A robot's lifting lid slides on two upright posts, which keep it from moving sideways. Please design the post; we need 120 a year.

Heights are from the top of the deck on which it stands. The deck is aluminium, 6 thick, with a reamed hole of 16. A washer of 28 x 4 with a hole of 8.5 goes under the deck, and another on top of the post.

The lid's sleeve has two plain plastic bushes of bore 20, which run dry. With the lid up, the sleeve's flanges lie at 98.5 and 141.5, and the upper one must meet the top washer there. With the lid down, everything is 70 lower, and the lower flange lands on a rubber ring: bore 19.5, outside 32, 5 thick. The post carries this ring.

Side load is 125 N at the middle of the raised sleeve.

Dry plastic bushes want a smooth shaft that doesn't rust, so the post is turned from stainless bar. Its running part is 19.95 in diameter.

The lowered flange lies at 28.5. Less the 5 mm ring, that puts the top of a 32 mm collar at 23.5. The collar also gives the post a broad foot on the deck. The post ends at 141.5, where the top washer stops the lid.

Below, a spigot of 15.97 centres it in the deck. It is 5 long in a 6 mm deck, so the lower washer clamps the deck and not the spigot.

Both ends have M8 threads. The lower one, with its drill run, ends inside the collar, so the running part is solid where it bends most. There the stress is 125 x 96.5 / 780 = 15 MPa.

CAD program (CadQuery, mm):

```python
"""Guide post."""

import cadquery as cq

PITCH = {3: 0.5, 4: 0.7, 5: 0.8, 6: 1, 8: 1.25, 10: 1.5, 12: 1.75}
DECK_TOP = 200
POST_DEPTH = 16
STROKE = 70
GUIDE_Z = 300
GUIDE_BUSH = (20, 23, 16.5, 30, 1.5)
GUIDE_SEAT = 40
GUIDE_STOP_Z = GUIDE_Z + GUIDE_SEAT + GUIDE_BUSH[4]
LIFT_BUFFER = (19.5, 32, 5)  # stretched onto each post, down to its collar: bore, outside, high
GUIDE_COLLAR_Z = GUIDE_Z - STROKE - GUIDE_BUSH[4] - LIFT_BUFFER[2]
SPIGOT_D, SPIGOT_LENGTH = 15.97, 5
COLLAR_D = 32
POST_D = 19.95
EDGE = 0.5
GUIDE_DEPTH = 22


def drill_depth(d, depth):
    return depth + 3 * PITCH[d]


def tapped(body, face, d, depth):
    """Blind thread in the middle of an end face, with the tap drill's run beyond."""
    return (
        body.faces(face)
        .workplane()
        .cboreHole(round(d - PITCH[d], 1), d, depth, drill_depth(d, depth))
    )


# collar
post = (
    cq.Workplane("XY")
    .circle(COLLAR_D / 2)
    .extrude(GUIDE_COLLAR_Z - DECK_TOP)
    .edges("%CIRCLE")
    .chamfer(EDGE)
)

# spigot below, guide above
post = (
    post.faces("<Z")
    .workplane()
    .circle(SPIGOT_D / 2)
    .extrude(SPIGOT_LENGTH)
    .faces("<Z")
    .edges()
    .chamfer(EDGE)
    .faces(">Z")
    .workplane()
    .circle(POST_D / 2)
    .extrude(GUIDE_STOP_Z - GUIDE_COLLAR_Z)
    .faces(">Z")
    .edges()
    .chamfer(EDGE)
)

post = tapped(post, "<Z", 8, GUIDE_DEPTH)
post = tapped(post, ">Z", 8, POST_DEPTH)

result = post
```
